Thirty lithium-ion cells power a garden robot, and this part holds them inside its dry chassis. The cell block is 103 x 123 mm with 11.5 mm corners and 65.6 mm high over its straps; a foam pad of 4.2 mm, squeezed to 3 mm, lies under it and another on top. A flat cover closes the pack from above.

Datum is the chassis floor under the block's middle. Four posts at x ±64, y ±52 carry the pack, with their tops 71.1 mm above the floor; screws of 4.2 mm come down through the cover into them. The posts' feet leave 111 mm between them in x, and the walls leave 134 mm in y. The floor itself must not carry the pack. The cells weigh 1.35 kg, and a kerb can triple that. The material must put itself out if a cell vents. Yearly need: 30,000.

The posts carry the load, so the case is a tub that hangs by a flange. The flange is 3 mm thick, with ears that reach out to the four screws. At three times their weight the cells pull with 40 N, 10 N on each ear. The ear is 14 mm wide and the post 9.4 mm from the case's wall: 94 N mm over 21 mm³ is 4.5 MPa. The squeezed pads press case and cover apart, and the ears hold that too. So the foam must be soft, with no more than 5 kPa at 3 mm: over the block's 103 x 123 mm that is 63 N, 16 N more on each ear, and makes 12 MPa, about a quarter of what PC-ABS bears before it yields.

Injection moulded PC-ABS of grade V0 puts itself out and is stiff enough for the walls with 2.2 mm, and for the floor over a gap of 3 mm, as the last paragraph shows.

Inside, the tub measures 103.4 x 123.4 mm at the bottom, 0.2 mm clear of the block on each side, and widens upward by 0.6 degrees so that it leaves the mould. It is 71.6 mm deep: the block's 65.6 plus two pads of 3. The floor is 2.1 mm thick and ends 3 mm above the chassis. Its lower edge is rounded with 3.5 mm outside and 1.5 inside, which keeps the wall even round the corner.

The floor needs that gap to stay clear of the chassis. At 2,500 MPa, 40 N spread over it makes its middle sag 0.3 mm if its edges are clamped and 0.9 mm if they are hinged; the truth lies between, and the squeezed pads push it down further. With its ears flat on the posts the case would hang only 0.4 mm clear, and its floor would come to rest on the chassis. So each ear has a foot round its screw, 2.6 mm high and 8.4 mm across, that stands on the post. The case hangs 3 mm clear, and for the gap that is enough with any foam: the two pads are squeezed by 2.4 mm together, and can push the floor no further than that. The screws are 19 mm long: through 2.5 mm of cover, 3 mm of flange and the foot, they reach 10.9 mm into the posts.

The part in build123d (millimetres):

```python
"""Battery case. The datum, on the chassis floor under the block's middle, lies at (0, 13, 56) here."""

import math
from build123d import *

def oblong(w, h, r, u=0, v=0):
    """Outlines are lists of corners (u, v, radius); this one is w by h about u, v."""
    return [(u + a * w / 2, v + b * h / 2, r) for a, b in ((1, -1), (1, 1), (-1, 1), (-1, -1))]


SIDES = (1, -1)
DRAFT = math.tan(math.radians(1))
WALL = 3
CORNER_R = 1.5
ROOT_R = 0.8
CLEAR = 4.6
BOSS = 8.4
TUB_WALL = 4
SUMP_Z = 52
PACK_Y = 13
CELL_PITCH = 20
CELL_ROWS = (5, 6)
PACK_FLOOR, PACK_TOP = 61.1, 132.7  # each foam pad is squeezed to 3
PACK_POSTS = [(s * 64, PACK_Y + v * 52) for s in SIDES for v in SIDES]
FOOT_H = 2.6  # feet under the ears lift the case, so that its floor can sag clear of the chassis


def outline(corners, inset=0, z=0):
    """A closed wire through corners, each rounded by its radius, and drawn in by inset."""
    spots = [Vector(c[0], c[1], z) for c in corners]
    hand = math.copysign(1, sum(a.X * b.Y - b.X * a.Y for a, b in zip(spots, spots[1:] + spots[:1])))
    bends = []
    for k, spot in enumerate(spots):
        come, go = (spot - spots[k - 1]).normalized(), (spots[(k + 1) % len(spots)] - spot).normalized()
        turn = math.atan2(come.cross(go).Z, come.dot(go))
        left = Vector(0, 0, 1).cross(come + go).normalized()
        spot = spot + left * (hand * inset / math.cos(turn / 2))
        r = corners[k][2] if len(corners[k]) > 2 else 0
        r = r and max(r - inset * hand * math.copysign(1, turn), 0.2)
        reach = r * abs(math.tan(turn / 2))
        bends.append((spot - come * reach, spot + left * math.copysign(r / math.cos(turn / 2) - r, turn), spot + go * reach))
    edges = []
    for (a, m, b), after in zip(bends, bends[1:] + bends[:1]):
        edges += [Edge.make_three_point_arc(a, m, b)] if (a - b).length > 1e-6 else []
        edges += [Edge.make_line(b, after[0])] if (b - after[0]).length > 1e-6 else []
    return Wire(edges)


def drafted(corners, root, tip, inset=0, lean=DRAFT):
    """A prism along z that has its outline at root and narrows toward tip; a negative lean widens it."""
    return Solid.make_loft([outline(corners, inset, root), outline(corners, inset + lean * abs(tip - root), tip)], ruled=True)


def post(x, y, root, tip, d, lean=DRAFT / 1.5):
    """A round boss or core pin along z, d across at its tip and thicker toward its root."""
    at = Plane((x, y, root), z_dir=(0, 0, tip - root), x_dir=(1, 0, 0))
    return Solid.make_cone(d / 2 + lean * abs(tip - root), d / 2, abs(tip - root), at) if lean else Solid.make_cylinder(d / 2, abs(tip - root), at)


def inside_corners(part):
    """The edges at which two faces meet in a sharp inside corner."""
    meeting = {}
    for face in part.faces():
        for edge in face.edges():
            meeting.setdefault(edge, []).append((face.normal_at(edge @ 0.5), edge % 0.5))
    return ShapeList(edge for edge, faces in meeting.items() if len(faces) == 2 and faces[0][0].cross(faces[0][1]).dot(faces[1][0]) > 0.4)


PACK_W, PACK_L = (n * CELL_PITCH + 3 for n in CELL_ROWS)


def pack_flange(root, tip):
    ears = [drafted(oblong(2 * PACK_POSTS[0][0] + 14, 14, 6.5, 0, y), root, tip) for _, y in PACK_POSTS[:2]]
    feet = [post(x, y, tip + 1, tip - FOOT_H, BOSS) for x, y in PACK_POSTS]
    return drafted(oblong(PACK_W + 9, PACK_L + 9, 15, 0, PACK_Y), root, tip).fuse(*ears, *feet) - [post(x, y, tip - FOOT_H, root, CLEAR) for x, y in PACK_POSTS]


plan, floor = oblong(PACK_W + 0.4, PACK_L + 0.4, CELL_PITCH / 2 + 1.5, 0, PACK_Y), SUMP_Z + TUB_WALL + 3  # it hangs by its flange
with BuildPart() as case:
    add([drafted(plan, floor, PACK_TOP, -2.2, -DRAFT / 1.7), pack_flange(PACK_TOP, PACK_TOP - WALL)])
    fillet(inside_corners(case.part), ROOT_R)
    add(drafted(plan, PACK_FLOOR, PACK_TOP, 0, -DRAFT / 1.7), mode=Mode.SUBTRACT)
    fillet(inside_corners(case.part).group_by(Axis.Z)[0], CORNER_R)
    fillet(case.faces().sort_by(Axis.Z)[0].edges(), CORNER_R + 2)

result = case.part
```
